Steel clamps squeeze the top and bottom yokes of a transformer core from both sides. This part fills the space between one clamp and the laminations. It must spread the pressure over the whole outer packet and keep all clamping steel electrically off the core, which is earthed by a single strap.

The outer packet is 90 mm high and 1,162 mm long. The clamp's flat face is parallel to it, 10 mm away. Three upright steel tie plates, each 60 mm wide and 8 mm thick, cross this gap flat against the clamp: one at mid-length and one 536 mm to either side.

Four M16 bolts pull a pair of clamps together, 700 mm either side of the middle. Allow 100 kN in each.

Every transformer takes four of these, which makes 600 a year.

Without a filler the clamp would press only through the three tie plates, and they would touch the core. So the packing takes up the full 10 mm and makes room for the plates within it.

It is G10 laminate, which insulates and hardly yields under pressure, routed from 10 mm sheet to 1,180 × 90 mm. The height is that of the packet. The length passes the packet by 9 mm at each end and stays 102 mm short of the bolts.

Three grooves, 62 mm wide and 8 deep, take the tie plates with 1 mm of play on each side. The plates lie flush with the packing's face, so the clamp bears on both together. A floor of 2 mm remains between each plate and the core.

All four bolts at 100 kN give 400,000 / (1,162 × 90) = 3.8 MPa on average, far below what the laminate bears.

But the clamp is straight, and under it a flat packing doesn't spread that pressure over the whole packet. The bolts pull 119 mm beyond its ends. There the clamp, a 220 × 80 × 10 mm channel of S235 with a section modulus of 33,000 mm³, would bend with 200,000 × 119 / 33,000 = 720 MPa, and it would press only near the ends.

So before the clamps are made, two things are asked of their designer. Neither is done yet, and without both the packing doesn't spread the pressure as it must. The first is to limit the bolts to 5 kN each, with a torque of about 16 N·m, which still gives the yoke 20,000 / (1,162 × 90) = 0.19 MPa. The clamp then bends with 10,000 × (700 − 290.5) / 33,000 = 124 MPa and bows by 1.5 mm. The second is therefore to camber the clamp by 1.5 mm over the packet's length, with its middle toward the core. The bolts then pull it straight, and it presses evenly on the flat packing. Crowning the packing instead would push the middle tie plate outward, where it has only 0.3 mm of room before the insulating tube round the leg. Thinning its ends would bring the outer tie plates 1.3 mm closer to the core, and leave only 0.7 mm of the floor under them.

The model, in OpenSCAD:

```openscad
// Yoke packing.
// Lets the clamp press the whole yoke, and keeps clamp and tie plates off the
// laminations, so that only its strap earths the core. Its face is flat, for a
// cambered clamp that the bolts pull straight.

$fn = 96;
eps = 0.01;

PACKETS = [[230, 68], [210, 116], [180, 158], [140, 194], [90, 222]];  // strip width, stack: 392 cm2 net, 1.66 T at 14.4 V a turn
LEG_PITCH = 536;
LEGS = [-LEG_PITCH, 0, LEG_PITCH];
TIE_W = 60;
TIE_T = 8;
PACKING_T = 10;
PACKING_L = 1180;

packing_h = PACKETS[len(PACKETS) - 1][0];

module yoke_packing() {
    difference() {
        translate([-PACKING_T, -PACKING_L / 2, -packing_h / 2])
            cube([PACKING_T, PACKING_L, packing_h]);
        for (y = LEGS)
            translate([-TIE_T, y - (TIE_W + 2) / 2, -packing_h / 2 - eps])
                cube([TIE_T + eps, TIE_W + 2, packing_h + 2 * eps]);
    }
}

yoke_packing();
```
